- Seals a service hatch over the fuses of an outdoor robot, on an upright wall in the rain.
- Datum: the centre of the opening.
- Opening: 300 × 156 mm with 12 mm corners.
- Lid: flat sheet, 344 × 200 mm with 10 mm corners.
- The lid's six M4 screws sit at x -161, 0 and 161 mm, y ±89 mm. They go into nuts clinched in the wall, which are open to the robot's inside.
- When tightened, the lid should stand 2 mm off the wall.
- It is opened by hand a few times a year, and the seal must come away with the lid.
- 10 a year.

A thin sheet lid on six screws bows between them, so the seal has to be soft and thick enough to follow it. I use closed-cell foam, which takes up no water at its cut edges. It is 3 mm thick, squeezed by a third to the 2 mm gap. Foam alone can't hold that gap: an M4 screw tightened to 1 N m pulls with about 1.2 kN and crushes the foam round it much further. The ring's six holes are therefore 8 mm, and each takes a steel sleeve of 8 mm outside, 4.5 mm bore and 2 mm length, which the screw clamps between lid and wall. The sleeves are glued to the lid, or they could drop out among the fuses when it comes off.

The ring fills the whole overlap between opening and lid, 22 mm wide all round. The screws run down the middle of that overlap, so each passes through its own 8 mm hole with 7 mm of foam on either side. The foam doesn't stop rain that creeps along a screw, which can follow the thread through the open nut to the inside. Each screw therefore needs a rubber-bonded sealing washer under its head.

A knife die isn't worth making for ten pieces, so the ring is laser-cut from sheet in one piece, without joints at the corners. It is bonded to the lid and leaves the wall clean when the lid comes off.

The part in OpenSCAD (millimetres):

```openscad
// Hatch gasket.

$fn = 96;

GASKET = 3;
SLEEVE_D = 8;  // steel sleeves round the screws, 2 mm long, hold the lid off the wall
HATCH_W = 300;
HATCH_H = 156;
HATCH_LAP = 22;
HATCH_R = 10;
HATCH_SCREWS = [for (k = [-1, 0, 1], s = [-1, 1]) [k * (HATCH_W + HATCH_LAP) / 2, s * (HATCH_H + HATCH_LAP) / 2]];

module rounded_rectangle(w, h, r) {
    offset(r = r)
        square([w - 2 * r, h - 2 * r], center = true);
}

// Circles of one diameter at the given centres.
module holes(d, centres) {
    for (c = centres)
        translate(c)
            circle(d = d);
}

module hatch_outline() {
    difference() {
        rounded_rectangle(HATCH_W + 2 * HATCH_LAP, HATCH_H + 2 * HATCH_LAP, HATCH_R);
        holes(SLEEVE_D, HATCH_SCREWS);
    }
}

linear_extrude(height = GASKET)
    difference() {
        hatch_outline();
        rounded_rectangle(HATCH_W, HATCH_H, 12);
    }
```
